- This part carries the free side of a robot's elbow: it stands fixed in the elbow casting, and the arm's ball bearing sits on it.
- Datum: the casting's hub face.
- Casting: aluminium, with a 60 mm bore right through its 8 mm wall.
- Bearing: 60 × 78 × 10 mm, starting 1.5 mm outside the hub face. Its inner ring must be free to settle lengthwise.
- A cable bundle in a bush of 54 mm outside diameter passes through the middle.
- Oil and coolant must not creep along under the bearing's inner ring.
- Load: about 15 kg of forearm and payload at up to 3 g, some 450 N across the axis. The joint swings through 260°.
- 0 to 45 °C, motors warming the casting further; 2,000 a year.

A hollow stub has to stay tight in aluminium and smooth under a bearing. I turn it from C45 tube and nickel plate it against rust.

The inner end is 60.08 mm in diameter and 8 mm long, pressed into the 60 mm bore. If the casting warms by 40 K it outgrows the steel by about 60 × 0.0000115 × 40 = 0.03 mm, so 0.05 mm of grip remains. A collar of 64 mm, 1.3 thick, lands on the hub face and sets the depth. It ends 0.2 mm short of the bearing.

The outer end is 59.97 mm, a sliding fit that lets the inner ring find its place. In its middle a groove 2 wide and 1.2 deep takes a 1.5 mm O-ring, which closes the gap under the ring.

The bore is 54 mm for the bush. That leaves 1.8 mm of wall under the groove. Less the groove, the bearing seat is 8 mm long and sees only 450 / (60 × 8) = 0.94 MPa.

The part in OpenSCAD (millimetres):

```openscad
// Elbow journal. z = 0 is its inner end, 8 mm inside the casting's hub face; z points outward, to the bearing.

$fn = 180;

LEAD_IN = 0.5;      // chamfer of seats and spigots
SLIP = 0.03;
TIGHT = 0.08;
GLAND = [2, 1.2];   // O-ring's groove: width, depth

// steps of [diameter, to z]
spigot = [60 + TIGHT, 8];
collar = [64, 9.3];
seat = [60 - SLIP, 19.5];
bore = 54;

gland_z = 14.5;     // the groove's middle
gland_d = 60;       // the diameter that is sealed

module outside() {
    polygon([
        [0, 0],
        [spigot[0] / 2 - LEAD_IN, 0],
        [spigot[0] / 2, LEAD_IN],
        [spigot[0] / 2, spigot[1]],
        [collar[0] / 2 - LEAD_IN, spigot[1]],
        [collar[0] / 2, spigot[1] + LEAD_IN],
        [collar[0] / 2, collar[1] - LEAD_IN],
        [collar[0] / 2 - LEAD_IN, collar[1]],
        [seat[0] / 2, collar[1]],
        [seat[0] / 2, seat[1] - LEAD_IN],
        [seat[0] / 2 - LEAD_IN, seat[1]],
        [0, seat[1]]
    ]);
}

module inside() {
    eps = 0.1;
    r = bore / 2;
    length = seat[1];
    polygon([
        [-eps, -eps],
        [r + LEAD_IN + eps, -eps],
        [r, LEAD_IN],
        [r, length - LEAD_IN],
        [r + LEAD_IN + eps, length + eps],
        [-eps, length + eps]
    ]);
}

module groove() {
    translate([gland_d / 2 - GLAND[1], gland_z - GLAND[0] / 2])
        square([2 * GLAND[1], GLAND[0]]);
}

rotate_extrude()
    difference() {
        outside();
        inside();
        groove();
    }
```
